- Closes the rear of a hollow robot joint: it carries the bearing of the output encoder's ring, and cables are tied to it where they leave the shaft.
- Datum: joint axis, and the top of the drive board.
- Three M3 standoffs on a 76 mm circle, 120° apart, end 10 above the board.
- Bearing 45 x 55 x 6, put in from the board's side. Its inner ring turns and must touch nothing.
- Two connectors on the board begin 43.5 from the axis and stand 12 high, so the plate must pass inside them.
- Load: the pull of cables and two 6 mm hoses that twist as the joint turns; the encoder's read gap may not shift.
- Dry inside, warm from the motor.
- 900 a year.

A round plate with a bearing seat is a turned part, here in 6061, with its holes drilled in a jig.

The connectors allow 87 mm across. The plate is 84, which leaves 1.5 on each side and 2.3 of metal outside the screw holes. It is 7 thick: 6 for the bearing's full width and 1 for a lip behind it. The lip's bore is 52, so it stops the outer ring and stays clear of the inner one. The seat is 0.03 over the bearing, which is pushed in by hand and bonded, so the thin ring isn't squeezed out of round.

Six 3.4 mm holes lie on the 76 circle. Three take the screws into the standoffs, and the three between them take cable ties. The cables begin to bend inside the shaft, so the ties hold them just past that bend and keep their pull and twist off the connectors.

The part in CadQuery (millimetres):

```python
"""Wide cable plate."""

import cadquery as cq

CLEAR = {2.5: 2.9, 3: 3.4, 4: 4.5, 5: 5.5, 6: 6.6, 8: 9, 12: 13.5, 16: 17.5}
PUSH = 0.03
LEAD_IN = 0.5
WIDE = dict(brake_pcd=76, ring_bearing=(45, 55, 6), plate_d=84, plate_t=7)


def make_cable_plate(b):
    """The output encoder's bearing is bonded into it, and it has three holes for the cable ties. z = 0 is its underside, 10 above the top of the drive board."""
    _, d, length = b["ring_bearing"]
    seat = (d + PUSH) / 2
    return (
        cq.Workplane("XY")
        .circle(b["plate_d"] / 2)
        .extrude(b["plate_t"])
        .faces("<Z").edges().chamfer(LEAD_IN)
        .faces(">Z").edges().chamfer(1)
        .faces(">Z").workplane(origin=(0, 0, 0)).hole(d - 2 * 1.5)
        .faces("<Z").workplane(origin=(0, 0, 0)).hole(2 * seat, length)
        .faces("<Z").edges(cq.selectors.RadiusNthSelector(0)).chamfer(0.3)
        .faces(">Z").workplane(origin=(0, 0, 0))
        .polarArray(b["brake_pcd"] / 2, 0, 360, 6)
        .hole(CLEAR[3])
    )


result = make_cable_plate(WIDE)
```
